- A lid over a hand opening in a robot's connector plate. Behind it are brake-release buttons and batteries, so it comes off a few times a year.
- Opening: 88 × 78 mm, corners R6. Its centre is the datum.
- Four M4 threads in the plate at (±50, ±46).
- Between plate and lid lies a foam gasket; 2 mm spacers at the screws limit its squeeze.
- Screw heads of 7 mm diameter stand on the plate at (±64.5, 44.5); the lid must clear them.
- Must keep out dust and water jets, and is handled with bare hands.
- Quantity: 400 a year.

A flat lid is enough, because the spacers set the gasket's squeeze and the plate behind is stiff. It is laser-cut from 2 mm S235 steel, tumbled so that no edge cuts a hand, and powder coated.

The neighbouring screw heads reach in to x = 61 mm, so the lid stops at 60. It measures 120 × 112 mm. That covers the gasket by 16 mm beside the opening and 17 mm above and below it. Corners are R8.

The four holes are 4.5 mm for M4 screws and leave almost 8 mm of steel to the nearest edge.

CAD program (build123d, mm):

```python
"""Service cover."""

import math
from typing import NamedTuple
from build123d import *

DRAFT = 1.5  # degrees, on sand castings
PITCH = {3: 0.5, 4: 0.7, 5: 0.8, 6: 1, 8: 1.25, 10: 1.5, 12: 1.75, 16: 2, 22: 1.5}
X, Y, Z = Vector(1, 0, 0), Vector(0, 1, 0), Vector(0, 0, 1)


def sin(a):
    return math.sin(math.radians(a))


def cos(a):
    return math.cos(math.radians(a))


def tan(a):
    return math.tan(math.radians(a))


def corners(x, y):
    return [(x, y), (-x, y), (-x, -y), (x, -y)]


def facing(out, x=0, y=0, z=0):
    """A plane through a point that looks along an axis. Its own x is the piece's x, or y where it looks along x."""
    return Plane((x, y, z), x_dir=Y if abs(out.X) > 0.5 else X, z_dir=out)


def revolved(profile, plane=Plane.XY):
    """A profile of (radius, height) points turned about the plane's normal."""
    points = [p for k, p in enumerate(profile) if math.dist(p, profile[k - 1]) > 1e-6]
    return Solid.revolve(Face(Wire.make_polygon([plane.from_local_coords((r, 0, h)) for r, h in points])), 360, Axis(plane.origin, plane.z_dir))


def boss(plane, r, height, draft=DRAFT):
    return revolved([(0, 0), (r, 0), (r - height * tan(draft), height), (0, height)], plane)


def tangents(circles, inset=0):
    """The straights of an outline that runs anticlockwise round circles (u, v, r); a negative r is a hollow."""
    lines = []
    for (u0, v0, r0), (u1, v1, r1) in zip(circles, circles[1:] + circles[:1]):
        a = math.degrees(math.atan2(v1 - v0, u1 - u0) - math.acos((r0 - r1) / math.hypot(u1 - u0, v1 - v0)))
        lines.append(((u0 + (r0 - inset) * cos(a), v0 + (r0 - inset) * sin(a)), (u1 + (r1 - inset) * cos(a), v1 + (r1 - inset) * sin(a)), a))
    return lines


def point(axis, u, v, level):
    return Vector({"x": (level, u, v), "y": (u, level, v), "z": (u, v, level)}[axis])


def outline(circles, axis="z", level=0, inset=0):
    """The sketch of such an outline, square to an axis."""
    lines, edges = tangents(circles, inset), []
    for k, (u, v, r) in enumerate(circles):
        (_, start, a), (end, onward, b) = lines[k - 1], lines[k]
        middle = a + (b - a) % 360 / 2 if r > 0 else a - (a - b) % 360 / 2
        crown = (u + (r - inset) * cos(middle), v + (r - inset) * sin(middle))
        edges.append(Edge.make_three_point_arc(*(point(axis, *p, level) for p in (start, crown, end))))
        edges.append(Edge.make_line(point(axis, *end, level), point(axis, *onward, level)))
    return Face(Wire(edges))


def oblong(u0, u1, v0, v1, r):
    return [(u1 - r, v1 - r, r), (u0 + r, v1 - r, r), (u0 + r, v0 + r, r), (u1 - r, v0 + r, r)]


class Sheet(NamedTuple):
    """A flat blank: outline, round holes (x, y, d), windows, and tapped holes (x, y, thread)."""
    thickness: float
    shape: list
    holes: list
    windows: list = ()
    taps: list = ()

    def threads(self):
        return [{"male": False, "d": d, "pitch": PITCH[d], "from": [x, y, self.thickness], "to": [x, y, 0]} for x, y, d in self.taps]


def sized(points, d, dx=0, dy=0):
    return [(x + dx, y + dy, d) for x, y in points]


SERVICE_SCREWS = corners(50, 46)
SERVICE_OUTLINE = oblong(-60, 60, -56, 56, 8)
SERVICE_COVER = Sheet(2, SERVICE_OUTLINE, sized(SERVICE_SCREWS, 4.5))
sheet = SERVICE_COVER

with BuildPart() as piece:
    extrude(outline(sheet.shape), sheet.thickness, Z)
    for window in sheet.windows:
        extrude(outline(window), sheet.thickness, Z, mode=Mode.SUBTRACT)
    add([boss(facing(Z, x, y), d / 2, sheet.thickness, 0) for x, y, d in (*sheet.holes, *sheet.taps)], mode=Mode.SUBTRACT)

result = piece.part
```
